In a lifting unit, a ball screw stands in a double-row bearing sunk in an aluminium plate. When the deck is driven down onto its stops, the screw pulls upward. This part keeps the bearing in its seat.

- Bearing: 40 mm outside diameter; its outer ring stands 0.2 mm proud of the plate. Only that ring may be touched.
- A 24 mm spacer turns with the screw, through the middle.
- Plate: four M5 threads at ±21 mm, ±21 mm from the screw's axis.
- A 60 mm gear turns 8 mm above the bearing's top face; part and screw heads must stay below it.
- Upward pull: 7.3 kN at the drive's peak.
- Greasy, dry indoors. 600 a year.

Eight millimetres under the gear must hold the cap and its screw heads. The cap is a flat 6 mm plate. Button heads, 2.75 mm high, would strike the gear, so four M5 x 16 countersunk screws lie flush in it, which leaves 2 mm. The plate needs only laser cutting and four countersinks.

The 34 mm bore leaves a 3 mm band on the bearing's outer ring and clears the spacer by 5 mm all round. Because the ring stands 0.2 mm proud, the cap bears on it before it can reach the plate, so the screws really clamp the bearing.

Each corner takes 7.3 / 4 = 1.8 kN. The screw is 9.7 mm outside the ring's edge, and the section there is 42 mm wide: 1,825 × 9.7 / (42 × 6² / 6) = 70 MPa. To keep the ring clamped, each screw is tightened to about 2.5 kN, which makes it 96 MPa. S355 carries that at the corners with a factor of 3.7.

The weakest section runs across the bore, where only 58 − 34 = 24 mm is left. On each side of it two screws pull 21 mm out, and half the ring's pressure acts 2 × 20 / π = 12.7 mm out, a lever of 8.3 mm: 2 × 2,500 × 8.3 / (24 × 6² / 6) = 288 MPa. S355 yields at 355 MPa, a factor of 1.2. A 4 mm plate would see 648 MPa, and 473 MPa from the peak pull alone, so it would bend and not hold the bearing safely.

The screws are therefore tightened to 2.5 N m (0.2 × 5 mm × 2.5 kN) and no more: the usual 5 to 6 N m for M5 would bend even the 6 mm cap.

The plate is 58 mm square. Its 8 mm corner radii are concentric with the 5.5 mm holes, so the edge is equally wide round each screw.

CAD program (build123d, mm):

```python
"""Bearing cap. Holds the thrust bearing's outer ring down when its screw pulls."""

from build123d import *

SIDES = (-1, 1)


def four(x, y, centre=0):
    """The corners of a rectangle."""
    return [(centre + i * x, j * y) for i in SIDES for j in SIDES]


CLEAR = {3: 3.4, 4: 4.5, 5: 5.5, 6: 6.6, 8: 9, 16: 17.5}
SINK = {4: 9.2, 5: 11.4, 6: 13.6, 8: 18.1, 16: 33.8}
LUG_R = 8
THRUST_RELIEF = 34
BEARING_CAP_W, BEARING_CAP_T, BEARING_CAP_HOLES = 58, 6, four(21, 21)


def rod(d, z0, z1, at=((0, 0),), mode=Mode.ADD):
    """Round bosses along z in the piece that is being built."""
    with Locations(*[(x, y, (z0 + z1) / 2) for x, y in at]):
        Cylinder(d / 2, abs(z1 - z0), mode=mode)


def bore(d, z0, z1, at=((0, 0),)):
    rod(d, z0, z1, at, Mode.SUBTRACT)


with BuildPart() as piece:
    with BuildSketch():
        RectangleRounded(BEARING_CAP_W, BEARING_CAP_W, LUG_R)
    extrude(amount=BEARING_CAP_T)
    bore(THRUST_RELIEF, 0, BEARING_CAP_T)
    with Locations(*[(x, y, BEARING_CAP_T) for x, y in BEARING_CAP_HOLES]):  # the heads lie flush, under the gear
        CounterSinkHole(CLEAR[5] / 2, SINK[5] / 2, counter_sink_angle=90)

result = piece.part
```
